- Carries two mirrored gear trains and two motors in a palm-sized tracked robot; 3,000 a year.
- Datum: hull floor, mid-plane and output axis. All axes are 4.7 mm above the floor.
- Gear pins, 1 x 8 mm, lie across the vehicle 5.35, 10.70 and 16.05 mm ahead of the output axis. Their gears, hubs included, occupy 1.3 to 4.35, 2.7 to 5.75 and 4.15 to 7.65 mm from the mid-plane. Largest tip radius 4.23 mm.
- Output gears: 1.3 to 2.8 mm out, same tip radius. Shafts 1.2 mm; bushes 2.8 mm, from 6.65 mm out, with a 3.8 mm flange up to 7.65 mm.
- Motors, 6 x 12 mm, lengthwise 5 mm off the mid-plane, rear faces 22.45 mm ahead. Their pinions are 3.12 mm across.
- Hull bosses 2.4 mm high reach in to 7.9 mm from the mid-plane, 10, 20 and 30 mm ahead.
- The floor rises from 1.5 mm behind the output axis.
- Four pegs on the hull floor, 1.3 mm across and 1.2 mm high, guide the frame sideways: two beside the spine, 2 mm from the mid-plane and 29.1 mm ahead, and two inside the outer walls, 6.9 mm from the mid-plane and 0.8 mm ahead. The bushes also sit in slots in the hull's sides, which places the frame lengthwise.
- Shafts and motors go in from above. A cover closes the top.

Gear centres matter most, so one moulding holds every pin. It is acetal, which is stiff and slides well against the gears' hubs. One slide per side forms that train's three holes together.

A 2.4 mm spine runs down the middle, with 1 mm walls outside the gears. Posts 1.9 mm wide reach in from both and leave each gear 0.15 to 0.2 mm of end float. A pin slides through the outer wall and is pressed to the floor of a blind hole in the spine, so its depth needs no gauge.

Slots for shafts, bushes and motor pinions are open upward. The motors' cradles end 1.5 mm below the axis and are open lengthwise, so each motor is lowered 1.6 mm ahead of its place, where its pinion clears the crown gear, and slid back into mesh.

The outer walls arch over the hull's rear bosses, the front pair lies between the cradles, and the rear end steps up over the rising floor. A tie 0.8 mm high joins the walls under the last mesh; the gear teeth pass it by 0.25 mm.

The part in CadQuery (millimetres):

```python
"""Gear frame. A spine and two outer walls with the posts that carry the gear pins, and the motors' cradles.

The origin is the vehicle's: x = 0 is the mid-plane, the hull floor is at z = 4.5, the output axis at y = 25, z = 9.2, and ahead is -y.
"""

import math
import cadquery as cq

SIDES = {"left": -1, "right": 1}
DRAFT = 0.6
LEAD_IN = 0.3
ROOT_R = 0.3  # inside corners of mouldings
TRACK_T = 0.8
WHEEL_R = 4.4
ROAD_WHEELS = [(y, WHEEL_R + TRACK_T) for y in (-15.0, -5.0, 5.0, 15.0)]
END_FLOAT = 0.1
SPROCKET_Y, GEAR_Z = 25.0, 9.2
HULL_X, WALL = 11.5, 1.2
BELLY_Z = 3.3
NOSE_Y = -29.0
TAIL_Y = 31.0
MODULE = 0.3
MOTOR_TIP_R = 1.56
PINION_TEETH = 9
GEAR_TEETH = 27
BEARING_PLAY, MESH_CLOSE = 0.08, 0.05
GEAR_CENTRES = MODULE * (PINION_TEETH + GEAR_TEETH) / 2 - MESH_CLOSE
SECOND_Y, FIRST_Y, CROWN_Y = PIN_YS = [SPROCKET_Y - k * GEAR_CENTRES for k in (1, 2, 3)]
COMPOUND_L = 2.75
OUTPUT_W = 1.35
CROWN_L = 3.2
HUB_D, HUB_H = 1.9, 0.15  # thrust hubs, which place each gear between two faces of the frame
CROWN_X, FIRST_X, SECOND_X, OUTPUT_X = 7.5, 5.6, 4.2, 2.8  # outer faces
PIN_D = 1.0
PIN_X = 0.4
PIN_GRIP = 0.01
SHAFT_D = 1.2
BUSH_D = 2.8
BUSH_X = (6.65, 12.4)
BUSH_GRIP = 0.02
MOTOR_D, MOTOR_L, MOTOR_X, MOTOR_FACE_Y = 6.0, 12.0, 5.0, CROWN_Y - 6.4  # 0612 coreless motor
RIB, CRADLE_T, MOTOR_FLOAT = 0.95, 1.1, 0.05
FLOOR_Z = BELLY_Z + WALL
SPINE_X, OUTER_WALL_X, CASE_X, CASE_Z = OUTPUT_X - OUTPUT_W - HUB_H - END_FLOAT, 7.7, 8.7, GEAR_Z + 1.3
THRUST_FACES = [(SPINE_X, SECOND_X + HUB_H + END_FLOAT), (FIRST_X - COMPOUND_L - HUB_H - END_FLOAT, FIRST_X + HUB_H + END_FLOAT),
                (CROWN_X - CROWN_L - HUB_H - END_FLOAT, OUTER_WALL_X)]
CRADLE_YS = (-7.6, -0.6)
CRADLE_Z = GEAR_Z - 1.5
CASE_Y, BULKHEAD_Y = (CRADLE_YS[0] - CRADLE_T / 2, SPROCKET_Y + 2.2), MOTOR_FACE_Y + MOTOR_FLOAT
HEEL_Y, HEEL_Z = SPROCKET_Y + 1.3, FLOOR_Z + 1.2  # the frame's rear end steps up over the tail's slope
ARCH_X, ARCH_Y, ARCH_Z = OUTER_WALL_X - 0.2, (BULKHEAD_Y - 0.5, ROAD_WHEELS[-1][0] + 2.1), 7.1  # its outer walls bridge the axles' bosses
TIE_Y, TIE_H = SPROCKET_Y - GEAR_CENTRES / 2, 0.8  # a tie from wall to wall, low enough for the teeth of the last two gears to pass


def both(x):
    return (-x, x)


def about(middle, size):
    return (middle - size / 2, middle + size / 2)


def block(xs, ys, zs):
    """A block that has these sizes at zs[0] and narrows by DRAFT toward zs[1]."""
    up = 1 if zs[1] > zs[0] else -1
    base = cq.Plane((sum(xs) / 2, sum(ys) / 2, zs[0]), (1, 0, 0), (0, 0, up))
    return cq.Workplane(base).rect(abs(xs[1] - xs[0]), abs(ys[1] - ys[0])).extrude(abs(zs[1] - zs[0]), taper=DRAFT)


def bearing_slot(plane, origin, at, width, top, length):
    """A slot that is open upward, round about the gear axes' height, with a lead-in."""
    r, neck = width / 2, top - LEAD_IN
    return (
        cq.Workplane(plane, origin=origin)
        .moveTo(at - r, GEAR_Z)
        .threePointArc((at, GEAR_Z - r), (at + r, GEAR_Z))
        .lineTo(at + r, neck)
        .lineTo(at + r + LEAD_IN, top)
        .lineTo(at - r - LEAD_IN, top)
        .lineTo(at - r, neck)
        .close()
        .extrude(length)
    )


walls = [(both(SPINE_X), CASE_Y), (both(CASE_X), (BULKHEAD_Y, BULKHEAD_Y + RIB)), *[(both(CASE_X), about(y, CRADLE_T)) for y in CRADLE_YS]]
for s in SIDES.values():
    walls.append(((s * OUTER_WALL_X, s * CASE_X), (BULKHEAD_Y, CASE_Y[1])))
    for y, (inner, outer) in zip(PIN_YS, THRUST_FACES):
        walls += [((0, s * inner), about(y, HUB_D)), ((s * outer, s * CASE_X), about(y, HUB_D))]

# The plan is drawn too large by ROOT_R all round
plan = cq.Workplane("XY")
for xs, ys in walls:
    plan = (
        plan.moveTo(sum(xs) / 2, sum(ys) / 2)
        .rect(abs(xs[1] - xs[0]) + 2 * ROOT_R, ys[1] - ys[0] + 2 * ROOT_R)
        .extrude(-1)
    )
plan_wire = plan.faces(">Z").wires().val()


def section(z):
    """The walls' outline at z, true to size at GEAR_Z; the offset back inward rounds the inside corners."""
    grow = (GEAR_Z - z) * math.tan(math.radians(DRAFT))
    return plan_wire.offset2D(grow - ROOT_R, "arc")[0].moved(cq.Location((0, 0, z)))


frame = cq.Workplane(obj=cq.Solid.makeLoft([section(FLOOR_Z), section(CASE_Z)], True))
frame = frame.faces(">Z").edges().chamfer(LEAD_IN)
frame = frame.cut(block(both(HULL_X), (NOSE_Y, BULKHEAD_Y), (CASE_Z, CRADLE_Z)))
frame = frame.union(block(both(CASE_X - RIB / 2), about(TIE_Y, RIB), (FLOOR_Z, FLOOR_Z + TIE_H)))
frame = frame.cut(
    cq.Workplane("YZ")
    .polyline([(HEEL_Y - 0.1, FLOOR_Z), (HEEL_Y, HEEL_Z), (TAIL_Y, HEEL_Z), (TAIL_Y, FLOOR_Z)])
    .close()
    .extrude(HULL_X, both=True)
)
for s in SIDES.values():
    frame = frame.cut(block((s * ARCH_X, s * HULL_X), ARCH_Y, (FLOOR_Z, ARCH_Z)))

# Seats for the motors, and slots for their pinions, the output shafts and the bushes, which are a push fit
for s in SIDES.values():
    frame = frame.cut(
        cq.Workplane("XZ", origin=(0, MOTOR_FACE_Y, 0)).moveTo(s * MOTOR_X, GEAR_Z).circle(MOTOR_D / 2).extrude(MOTOR_L)
    )
    frame = frame.cut(bearing_slot("XZ", (0, MOTOR_FACE_Y + 2, 0), s * MOTOR_X, 2 * MOTOR_TIP_R + LEAD_IN, CASE_Z, 2.5))
frame = frame.cut(bearing_slot("YZ", (-OUTPUT_X, 0, 0), SPROCKET_Y, SHAFT_D + BEARING_PLAY, CASE_Z, 2 * OUTPUT_X))
for x in (-HULL_X, BUSH_X[0]):
    frame = frame.cut(bearing_slot("YZ", (x, 0, 0), SPROCKET_Y, BUSH_D - BUSH_GRIP, CASE_Z, HULL_X - BUSH_X[0]))

# A pin slides through the outer wall and is pressed to the floor of its hole in the spine
for s in SIDES.values():
    for y, (inner, _) in zip(PIN_YS, THRUST_FACES):
        mouth = cq.Plane((s * (CASE_X + END_FLOAT), y, GEAR_Z), (0, 1, 0), (-s, 0, 0))
        frame = (
            frame.cut(cq.Workplane(mouth).circle((PIN_D - PIN_GRIP) / 2).extrude(CASE_X + END_FLOAT - PIN_X))
            .cut(cq.Workplane(mouth).circle(PIN_D / 2).extrude(CASE_X - inner))
            .cut(cq.Workplane(obj=cq.Solid.makeCone(PIN_D / 2 + 0.2, PIN_D / 2, LEAD_IN + END_FLOAT, mouth.origin, mouth.zDir)))
        )

result = frame
```
